Close the right-hand equipment box of an outdoor lifter. The box is an open steel tray, 252 x 446 mm outside. All heights are from its rim.

A foam strip, 8 mm wide and 3 mm thick, lies between rim and cover and should be squeezed to 2 mm. M4 nuts sit in both short walls, 80 mm either side of the middle and 7.5 mm below the rim. Hose elbows on the outer long wall reach up to 20 mm below the rim.

The cover also carries the operator's panel. Seen from the front, from the box's centre and with up as positive, there is a gauge for a 52.5 mm hole, 57 mm left and 166 up. Two buttons for 22.3 mm holes go 102 left and 130 up, and 57 left and 104 up.

Rain must stay out, and the cover must come off for service. 100 a year.

A shallow pan that slips over the tray sheds rain and needs no separate frame. I cut it from 1.5 mm DC01 and fold four lips; at this volume a drawing tool would never pay. It is painted against rust.

The pan is 256 x 450 mm outside, which leaves 0.5 mm between its lips and the tray on every side.

The screws go in through the short lips, so none pierces the sealed face. They do enter the tray below the foam, where rain can creep in along the threads, so each goes in with a thread sealant that still lets it be undone. Their 5 mm holes are 11 mm below the outer face: 1.5 mm of sheet, 2 mm of squeezed foam and 7.5 mm to the nuts. That height sets the squeeze.

The lips are 18 mm deep. This leaves 7 mm of sheet beyond the screw's centre and ends 5.5 mm above the hose elbows. The slits between them are left open, with a relief at each bend, so that the lips can spring in to the tray as the screws tighten. An empty relief would spoil the seal. Each reaches 3 mm in from the pan's sides and the tray's 1.5 mm rim ends at 3.5 mm, so only 0.5 mm of rim would press foam against sheet, and none if the pan sits 0.5 mm off. I therefore have each relief filled with an elastic seam sealer, flush with the face inside and out, between primer and top coat. The foam then has a closed face behind it at the corners too, and the cut edges there are kept from rust.

The part in OpenSCAD (millimetres):

```openscad
// Right lid, face down: z runs from its outer face toward the tray, whose rim is at 3.5; x points left as seen from the front.

$fn = 96;

CUP_BACK = 27;
CUP_SPRING_L = 20;
BRACKET_T = 10;
BRACKET_Z = CUP_BACK + CUP_SPRING_L;
ARM_W = 60;
SOCKET_W = 70;
SOCKET_WALL = 4;
ARM_Z = BRACKET_Z + BRACKET_T + ARM_W / 2;
SOCKET_BACK = ARM_Z - ARM_W / 2 - SOCKET_WALL;
SOCKET_FRONT = SOCKET_BACK + SOCKET_W;
SHEET = 1.5;
BEND_R = 1.5;
BODY_L = 900;
BODY_H = 450;
BAY_W = 388;
DECK_T = 4;
DECK_FRONT = SOCKET_FRONT + DECK_T;
BOX_W = (BODY_L - BAY_W) / 2;
BOX_X = (BODY_L + BAY_W) / 4;
BOX_DEPTH = 100;
LID_LIP = 18;
CORNER_GAP = 0.5;
LID_FRONT = DECK_FRONT + BOX_DEPTH;
GAUGE = [265, 166];
RED_BUTTON = [220, 130];
GREEN_BUTTON = [265, 104];
GAUGE_HOLE = 52.5;
PANEL_HOLE = 22.3;  // IEC 60947-5-1 panel hole
LID_SCREW_X = [BOX_X - 80, BOX_X + 80];
LID_SCREW_Z = LID_FRONT - 11;
SIDES = [1, -1];
eps = 0.01;

// A rectangle that stands on y = 0, with its two lower corners rounded.
module trough(width, depth, r) {
    hull() {
        for (s = SIDES)
            translate([s * (width / 2 - r), r]) circle(r);
        translate([-width / 2, r]) square([width, depth - r]);
    }
}

// The section of a folded sheet channel that lies on its back.
module channel(width, depth) {
    difference() {
        trough(width, depth, BEND_R + SHEET);
        translate([0, SHEET]) trough(width - 2 * SHEET, depth, BEND_R);
    }
}

// A folded pan; the long walls lap the short ones above a corner relief.
module pan(width, length, depth) {
    bend = BEND_R + SHEET;
    rotate([90, 0, 0])
        linear_extrude(length - 2 * bend, center = true) channel(width, depth);
    rotate([90, 0, 90])
        linear_extrude(width - 2 * bend, center = true) channel(length, depth);
    translate([0, 0, bend + SHEET])
        linear_extrude(depth - bend - SHEET)
            for (s = SIDES) {
                translate([s * (width - SHEET) / 2, 0])
                    square([SHEET, length], center = true);
                translate([0, s * (length - SHEET) / 2])
                    square([width - 2 * (SHEET + CORNER_GAP), SHEET], center = true);
            }
}

// The lid lies face down in its own coordinates.
module lid_holes() {
    for (hole = [[GAUGE_HOLE, GAUGE], [PANEL_HOLE, RED_BUTTON], [PANEL_HOLE, GREEN_BUTTON]])
        translate([BOX_X - hole[1][0], hole[1][1], -eps])
            cylinder(d = hole[0], h = SHEET + 2 * eps);

    // Each screw axis runs through both short walls.
    for (x = LID_SCREW_X)
        translate([BOX_X - x, 0, LID_FRONT - LID_SCREW_Z])
            rotate([90, 0, 0])
                cylinder(d = 5, h = BODY_H + 2 * eps, center = true);
}

difference() {
    pan(BOX_W, BODY_H, LID_LIP);  // seam sealer fills the corner reliefs; drawn open
    lid_holes();
}
```
